A steel rail slides out of a switchgear cradle by hand, and its upper front end is a bare horn at finger height. Cover that horn.

- Horn: 5 thick, 13 high, square-ended, straight for 12.5 back from its tip. Datum: its inner face (x = 0), tip (y = 0, back is plus) and lower edge (z = 0).
- The cradle's wall stands at x = 7.6; screw heads on the breaker's flank pass at x = -7.7.
- A pull handle on the same rail fills the space below z = -4, back to y = 3.5. A fixed guide lies above z = 21, from y = 7 to 12.
- It must stay on when hands knock it, and go on without tools or loose fixings.
- Indoors, up to 40 °C. 25,000 a year.

The cap only has to cover an edge and stay on, so I mould it in ABS, which is tough, gives a little as it is pressed on and takes superglue well. It is 10.8 x 14 x 22.5 outside, with rounded front edges, and reaches 12 over the horn, just short of where the horn stops being straight.

A solid block with a slot would sink and grip unevenly. Instead the inside is hollow, with walls of 1.6 to 1.8, and thin ribs of 1.4 touch the steel: two levels of them on its faces, and one rib above and one below on its edges. The slot between the face ribs is 4.92 for the 5 mm plate, so they are squeezed by 0.08 if the plate is exactly 5. But such plate is rolled only to about ±0.25: under 4.92 the ribs don't grip, and at 4.75 the cap is 0.17 loose. With the ribs alone, it can then come off when a hand knocks it. So a drop of gel superglue goes into its closed end before it is pressed on. The horn's end gives it 5 x 13 = 65 mm², which holds 65 N at only 1 MPa, and this takes no tool or loose fixing. The horn's end is wiped free of oil first, and on a thin plate the cap is held home for about a minute, until the glue has set.

The wall is only 2.6 from the horn's outer face, so the cap stands out 1.9 there and 3.9 on the inner side. The outside and the hollow narrow toward the closed front, and the tool opens at the rear without slides.

The model, in build123d:

```python
"""Rail cap right, drawn where it stands in the machine: the brief's datum is at x = 156.9, y = 26, z = 118, with the same axes."""

from functools import cache
from math import radians, tan
from build123d import *

def span(middle, size):
    return (middle - size / 2, middle + size / 2)


def inset(ends, by):
    return (ends[0] + by, ends[1] - by)


O = (0, 0)
DRAFT = 0.5
PRESS = 0.04
RAIL_X = 156.9
RAIL_T = 5
RAIL_SEAT = (RAIL_X, RAIL_X + RAIL_T)
RAIL_HORN = (118, 131)
RAIL_CAP_X, RAIL_CAP_Y, RAIL_CAP_Z = (153, 163.8), (24, 38), (114.5, 137)
CUT = Mode.SUBTRACT
AXES = {"x": (1, 0, 0), "y": (0, 1, 0), "z": (0, 0, 1)}


def point(axis, at, along):
    return {"x": (along, *at), "y": (at[0], along, at[1]), "z": (*at, along)}[axis]


def toward(axis, at, start, end):
    """A plane at start whose normal looks toward end."""
    return Plane(point(axis, at, start), x_dir=AXES["y" if axis == "x" else "x"], z_dir=Vector(AXES[axis]) * (end - start))


def prism(sketch, axis, start, end, mode=Mode.ADD):
    plane = {"x": Plane.YZ, "y": Plane.XZ, "z": Plane.XY}[axis]
    extrude(Pos(point(axis, O, start)) * (plane * sketch), end - start, dir=AXES[axis], mode=mode)


def drafted(axis, u, v, start, end, mode=Mode.ADD, radius=0, draft=DRAFT, places=(O,), edge=0):
    """Pads or pockets that span u and v at start and narrow toward end (or widen, if draft is negative); edge rounds the narrow end."""
    if draft < 0:
        grown = abs(end - start) * tan(radians(draft))
        u, v, start, end = inset(u, grown), inset(v, grown), end, start
    with BuildPart(mode=Mode.PRIVATE) as pad:
        with BuildSketch() as foot:
            Rectangle(u[1] - u[0], v[1] - v[0])
            if radius:
                fillet(foot.vertices(), radius)
        extrude(amount=abs(end - start), taper=abs(draft))
        if edge:
            fillet(pad.faces().sort_by(Axis.Z)[-1].edges(), edge)
    with Locations([toward(axis, (sum(u) / 2 + a, sum(v) / 2 + b), start, end).location for a, b in places]):
        add(pad.part, mode=mode)


def ribbed_socket(axis, room, seat, ribs, mouth, floor):
    """A cap's hollow; ribs across it, at those places along the second side, grip the plate that stands in seat."""
    drafted(axis, *room, mouth, floor, CUT, 0.6, edge=0.35)
    drafted(axis, inset(room[0], -0.5), span(0, 1.4), floor, mouth, places=[(0, at) for at in ribs])
    drafted(axis, span(sum(seat[0]) / 2, 1.4), inset(room[1], -0.5), floor, mouth)
    prism(window(inset(seat[0], PRESS), seat[1], 0), axis, mouth, floor, CUT)


def outline(*corners):
    """A polygon of corners (u, v), or (u, v, radius) where they are rounded."""
    if sum(p[0] * q[1] - q[0] * p[1] for p, q in zip(corners, corners[1:] + corners[:1])) < 0:
        corners = corners[::-1]
    with BuildSketch(mode=Mode.PRIVATE) as sketch:
        Polygon(*[c[:2] for c in corners], align=None)
        for corner in corners:
            if corner[2:]:
                fillet(sketch.vertices().sort_by_distance((*corner[:2], 0))[0], corner[2])
    return sketch.sketch


def window(u, v, radius):
    return outline(*[(u[i], v[j], radius)[:3 if radius else 2] for i, j in ((0, 0), (1, 0), (1, 1), (0, 1))])


@cache
def make_rail_cap_right():  # glued to the horn's end, as the ribs don't grip a thin plate
    with BuildPart() as cap:
        drafted("y", RAIL_CAP_X, RAIL_CAP_Z, RAIL_CAP_Y[1], RAIL_CAP_Y[0], radius=1.5, edge=1)
        ribbed_socket("y", (inset(RAIL_CAP_X, 1.6), inset(RAIL_CAP_Z, 1.8)), (RAIL_SEAT, RAIL_HORN), inset(RAIL_HORN, 3), RAIL_CAP_Y[1], RAIL_CAP_Y[0] + 2)
    return cap.part


result = make_rail_cap_right()
```
